On each side of a mowing robot a curved tube carries the engine covers. Its upper end meets the back of an upright hoop, and this part joins them so that the tube can be taken off.

Datum: centre of the curved tube's end.
- Curved tube: 35 × 35 mm, wall 3, square to the hoop's face.
- Hoop: 40 mm square tube that bends inward toward its top. Two sleeved holes for M6 bolts pass through it, one 36 mm below the datum and 4.5 inboard, the other 35 above and 10.5 inboard.
- Below the tube, a cover sheet stands 13.5 mm outboard of the datum. It is 1.5 mm thick; its top edge runs 2 mm below the tube and starts 2 mm behind the hoop's face.
- Load: 200 N in any direction, from the covers at three times gravity. The tube's lower end is held separately.
- Twenty a year, outdoors.

A flat plate welded across the tube's end does the job, laser cut from 3 mm S235.

Round the tube it is a rectangle 35 wide and 37 high. The extra 2 mm above gives the weld a ledge; below, the lower ear is the ledge. Two rounded ears of 13 mm radius reach the bolts. They aren't in line, because the upper bolt follows the hoop's bend. The lower ear ends 8.5 mm outboard of the datum, 5 short of the cover sheet. A 2 mm ledge that ran on to the tube's outboard side, 17.5 mm from the datum, would touch the sheet's top edge with no gap. So the ledge ends at the lower ear's outboard edge; from there on the plate is flush with the tube's underside, 2 mm above the sheet.

If the covers pull straight back, each bolt takes 100 N about 18 mm from the tube's wall. Over a 26 mm wide ear that bends the plate with 1,800 / (26 × 3² / 6) = 46 MPa. The holes are 6.6 mm, so the plate still goes on if welding has moved the tube a little.

The model, in CadQuery:

```python
"""Arch head. The datum, the centre of the tube's end, lies at y = 372.5, z = 692 on the face x = 1.5; +y is outboard and +z up."""

import math
import cadquery as cq

CLEAR = {3: 3.4, 4: 4.5, 5: 5.5, 6: 6.6, 8: 9, 10: 11, 12: 13.5, 16: 17}  # clearance holes
ARCH_TUBE, ARCH_BEND, ARCH_CENTRE, ARCH_Y = 35, 350, (10, 342), 372.5
ARCH_PLATE_T = 3
ARCH_BOLTS = ((368, 656), (362, 727))


def lever(a, b, r, thickness):
    """Two circles and their common tangents."""
    heading = math.degrees(math.atan2(b[1] - a[1], b[0] - a[0]))
    return (
        cq.Workplane("YZ")
        .center((a[0] + b[0]) / 2, (a[1] + b[1]) / 2)
        .slot2D(math.dist(a, b) + 2 * r, 2 * r, heading)
        .extrude(thickness / 2, both=True)
    )


middle = (ARCH_Y, ARCH_CENTRE[1] + ARCH_BEND)
head = (
    cq.Workplane("YZ")
    .center(middle[0], middle[1] + 1)  # flush with the tube's underside, to clear the cover sheet
    .rect(ARCH_TUBE, ARCH_TUBE + 2)
    .extrude(ARCH_PLATE_T / 2, both=True)
    .edges("|X")
    .fillet(4)
    .union(lever(*ARCH_BOLTS, 13, ARCH_PLATE_T))
    .faces(">X")
    .workplane(origin=(0, 0, 0))
    .pushPoints(ARCH_BOLTS)
    .hole(CLEAR[6])
)

result = head
```
